The forearm of a palletizer is a welded, tapering box, and this is its top skin, which helps to carry 1.1 kN m of bending at the elbow end, where the box is 122 mm deep. Distances run from the elbow's hub plate along the skin, and sideways from its middle line: the side walls leave 236 mm between them at the start and 117 mm at 855, and a round wrist head, 180 mm across, is centred at 926. On top sit a cable hood with M5 screws at 130 and 150, 10 mm to the near side; a cable duct with M4 screws at 215, 415 and 615, also 10 mm near; and an air valve with M5 screws at 725 and 775, 26 mm far, and at 750, 26 mm near. The yearly number is 100.

As the upper flange of the box, the skin takes about 1,100 N m / 0.117 m = 9.4 kN at the hub. On 236 x 5 mm of S235 that is 8 MPa, so strength is no issue. The 5 mm gives the M5 screws six turns of thread, and all fittings can be tapped straight into the skin.

It is a flat, laser-cut trapezoid that fits between the side walls and is welded along them. It starts 0.3 mm from the hub plate, which leaves room to place it. At the far end an arc of 180.4 mm diameter follows the wrist head with a gap of 0.2 mm, so the weld can run round the head.

The eight threads are drilled and tapped on the welded link, when heat can no longer shift them.

CAD program (CadQuery, mm):

```python
"""Outer top. Its upper face is z = 0, and it begins at the hub plate."""

import math
import cadquery as cq


def sin(degrees):
    return math.sin(math.radians(degrees))


def cos(degrees):
    return math.cos(math.radians(degrees))


def row(pitch, count):
    return [(k - (count - 1) / 2) * pitch for k in range(count)]


OUTER_LINK = 1100
LINK_R = 135
HOOD_HOLES = [(-10, 0), (10, 0)]
ARM_T = 5
ARM_SKIN = 5
ARM_TAPER = 4
ARM_SLOPE = 2.6
ARM_IN = LINK_R - ARM_T
HUB_L = 175
OUTER_HOOD, TRUNKING_FROM, TRUNKING_SIZE, VALVE_AT = (-140, -10), (-185, -10), (460, 45, 32), (-750, 0)  # along the top skin
TRUNKING_SCREWS = row(200, 3)
TRUNKING_HOLES = [(TRUNKING_FROM[0] - TRUNKING_SIZE[0] / 2 + x, TRUNKING_FROM[1]) for x in TRUNKING_SCREWS]
VALVE_HOLES = [(-25, 26), (25, 26), (0, -26)]
WRIST_D = 180


def arm_half_width(distance):
    """Half the width between the sides, so far from the elbow."""
    return (ARM_IN - distance * sin(ARM_TAPER)) / cos(ARM_TAPER)


def outer_top_threads():
    return {5: [(OUTER_HOOD[0] + x, OUTER_HOOD[1] + y) for x, y in HOOD_HOLES] + [(VALVE_AT[0] + x, VALVE_AT[1] + y) for x, y in VALVE_HOLES], 4: TRUNKING_HOLES}


wrist, start, end = (OUTER_LINK - HUB_L) / cos(ARM_SLOPE), 0.3, OUTER_LINK - HUB_L - 70
wide, narrow = [arm_half_width(HUB_L + x * cos(ARM_SLOPE)) for x in (start, end)]
skin = (
    cq.Workplane("XY")
    .polyline([(-start, -wide), (-start, wide), (-end, narrow), (-end, -narrow)])
    .close()
    .extrude(-ARM_SKIN)
    .moveTo(-wrist, 0)
    .circle(WRIST_D / 2 + 0.2)
    .cutBlind(-ARM_SKIN)
)
for d, spots in outer_top_threads().items():
    skin = skin.pushPoints(spots).hole(d)

result = skin
```
